At the top of a crawler's scissor brace, a 10 mm steel pin slides along a channel-shaped rail of aluminium 6061-T6 while the brace opens. This roller carries the pin's outer end in the rail's outer wall. With that wall's outer face as datum, the wall is 3 mm thick and its slot 14.15 mm high; the scissor link that holds the pin begins 6 mm in. The roller must neither escape through the slot nor rub hard on wall or link. It takes up to 500 N when a weld lifts one end of the track. Movement is slow, over 148 mm, in dirty water and without regular greasing. Twenty a year.

A bare pin would scrape along the slot's thin edge. A turned roller rolls instead, and phosphor bronze runs on the steel pin with little lubrication and doesn't rust.

The tread is 14 mm across, 0.15 less than the slot, so it touches one side only and can roll. It is 3 mm long and starts 0.4 inside the rail's outer face, so nothing stands proud.

Behind it a 17 mm collar is too big for the slot and keeps the roller in. The collar fills the room between wall and link, with 0.4 mm free on each side.

The bore is 10.06 mm and the whole roller 5.2 long. At 500 N the pressure on the pin is 500 / 52, or just under 10 MPa. The slot's edge is the more heavily loaded contact. Less its chamfer, the tread bears on 2.4 mm of the wall, and with a joint modulus of 47,700 MPa for bronze on aluminium the peak pressure is √(500 × 47,700 / (π × 2.4 × 7)), or about 670 MPa. The rail's 6061-T6 begins to yield at about 490, so a hard weld can leave a mark in the edge. It is only some thousandths of a millimetre deep, against 0.15 of play, and the pressure falls as the edge beds to the roller, which still rolls.

The model, in build123d:

```python
"""Outer roller."""

from build123d import *

TRACK_INSIDE = 24
PLATE_T = 6
LINK_T = 10
OUTER_X = 50
RAIL_W = 32
RAIL_WALL = 3
RAIL_GAP = 4
RAIL_X = TRACK_INSIDE + PLATE_T + RAIL_GAP + RAIL_W / 2
SLOT_ROLLER_D = 14
SLOT_ROLLER_PLAY = 0.4


def neighbours(points):
    for before, here, after in zip([points[-1], *points], points, [*points[1:], points[0]]):
        at = Vector(here[:2])
        yield at, (Vector(before[:2]) - at).normalized(), (Vector(after[:2]) - at).normalized(), here[2] if len(here) > 2 else 0


def half_section(*points):
    """The sketch of a turned piece on XZ through (r, z), or (r, z, chamfer)."""
    path = []
    for at, back, on, chamfer in neighbours(points):
        path += [at + back * chamfer, at + on * chamfer] if chamfer else [at]
    return Face(Wire.make_polygon([(p.X, 0, p.Y) for p in path]))


def turned(*points):
    with BuildPart() as piece:
        revolve(half_section(*points), Axis.Z)
    return piece.part


CHANNEL = (RAIL_X - RAIL_W / 2 + RAIL_WALL, RAIL_X + RAIL_W / 2 - RAIL_WALL)
room = CHANNEL[1] - OUTER_X - LINK_T

r, tread, end = SLOT_ROLLER_D / 2, RAIL_WALL + SLOT_ROLLER_PLAY, RAIL_WALL + room - SLOT_ROLLER_PLAY

result = turned((5.03, SLOT_ROLLER_PLAY, 0.2), (r, SLOT_ROLLER_PLAY, 0.2), (r, tread), (r + 1.5, tread), (r + 1.5, end), (5.03, end))
```
